- Cranks the worm shaft of a rotary table by hand, and carries the shaft's adjustable dial.
- Datum: the shaft's 12 mm shoulder. Outboard of it the shaft is 8.97 mm for 22 mm, with a 3 x 3 x 8 mm key standing 1.2 mm proud and an M5 end thread.
- Inboard: hexagon lock nuts, 18 mm across flats, fill 1 to 13 mm from the datum. A fixed sleeve ends at 15 mm.
- Dial: 32 mm bore, reaching from 15.6 mm inboard to 7 mm outboard.
- The machine table is 35 mm from the shaft's axis.
- Must turn the shaft with 1.2 N m from at most 50 N at the rim, and take a loose crank grip with an M5 stud.
- Coolant. 1,500 a year.

- **Rim:** 1.2 N m from 50 N needs a 24 mm radius, and the machine table allows less than 35. I make it 34 mm, which gives up to 1.7 N m and 1 mm of clearance.
- **Hub:** a 31.97 mm barrel reaches 14.5 mm inboard and carries the dial against a 38 mm shoulder. It is bored to 23 mm to pass over the lock nuts, whose corners measure 20.8 mm.
- **Drive:** the 9 mm bore is 23 mm long, 1 mm more than the shaft's seat, so an end screw and washer can pull the hub against the shoulder. The keyway runs right through for broaching. The key's side carries 1,700/4.5 = 378 N on 5 x 1.2 mm, or 63 MPa.
- **Grip:** an M5 hole at 26 mm radius takes the loose grip.

It is turned from a slug of free-cutting steel and plated. The rim's edges are rounded to 1 mm for the hand.

CAD program (FreeCAD, mm):

```python
"""Handwheel. Z runs outboard along the shaft, whose 12 mm shoulder is at Z = 112."""

import FreeCAD as App
import Part
from FreeCAD import Vector

EDGE = 0.5
PITCH = {3: 0.5, 4: 0.7, 5: 0.8, 6: 1, 12: 1, 30: 1.5}  # by metric thread size; this part uses M5
RUN_OUT = 2  # pitches of core hole under a blind thread
PLAY = 0.03
SEAT_D = 9
SEAT_AT = 112
KEY_W = 3
HUB_KEY_DEPTH = 1.4
DIAL_AT = 96.4
DIAL_W = 22.6
DIAL_BORE = 32
HAND_D, HAND_HUB_D, HAND_RIM_AT, HAND_END = 68, 38, 124, 135
HAND_AT, HAND_ROOM_D, GRIP_R, GRIP_THREAD = 97.5, 23, 26, 7


def barrel(d, z0, z1):
    """A round step about the Z axis."""
    return Part.makeCylinder(d / 2, z1 - z0, Vector(0, 0, z0))


def tapped(m, depth, at):
    """A blind tapped hole with its core hole."""
    thread = barrel(m, -depth, 0)
    core = barrel(m - PITCH[m], -depth - RUN_OUT * PITCH[m], 0)
    return thread.fuse(core).translated(at)


def rims(shape, *places):
    """The round edges at these (diameter, height) places."""
    return [e for e in shape.Edges if isinstance(e.Curve, Part.Circle)
            and any(abs(2 * e.Curve.Radius - d) + abs(e.Curve.Center.z - z) < 0.001 for d, z in places)]


wheel = barrel(HAND_D, HAND_RIM_AT, HAND_END).multiFuse([
    barrel(HAND_HUB_D, DIAL_AT + DIAL_W, HAND_RIM_AT),
    barrel(DIAL_BORE - PLAY, HAND_AT, DIAL_AT + DIAL_W),
]).removeSplitter()
wheel = wheel.cut(barrel(HAND_ROOM_D, HAND_AT, SEAT_AT))
wheel = wheel.cut(barrel(SEAT_D, SEAT_AT, HAND_END)).removeSplitter()
wheel = wheel.makeFillet(2 * EDGE, rims(wheel, (HAND_D, HAND_RIM_AT), (HAND_D, HAND_END)))
wheel = wheel.makeChamfer(EDGE, rims(wheel, (DIAL_BORE - PLAY, HAND_AT)))
wheel = wheel.makeChamfer(0.2, rims(wheel, (SEAT_D, SEAT_AT)))
keyway = Part.makeBox(SEAT_D / 2 + HUB_KEY_DEPTH, KEY_W, HAND_END - SEAT_AT,
                      Vector(0, -KEY_W / 2, SEAT_AT))
wheel = wheel.cut(keyway)
wheel = wheel.cut(tapped(5, GRIP_THREAD, Vector(-GRIP_R, 0, HAND_END)))  # takes a loose crank grip

result = wheel.removeSplitter()
Part.show(result)
```
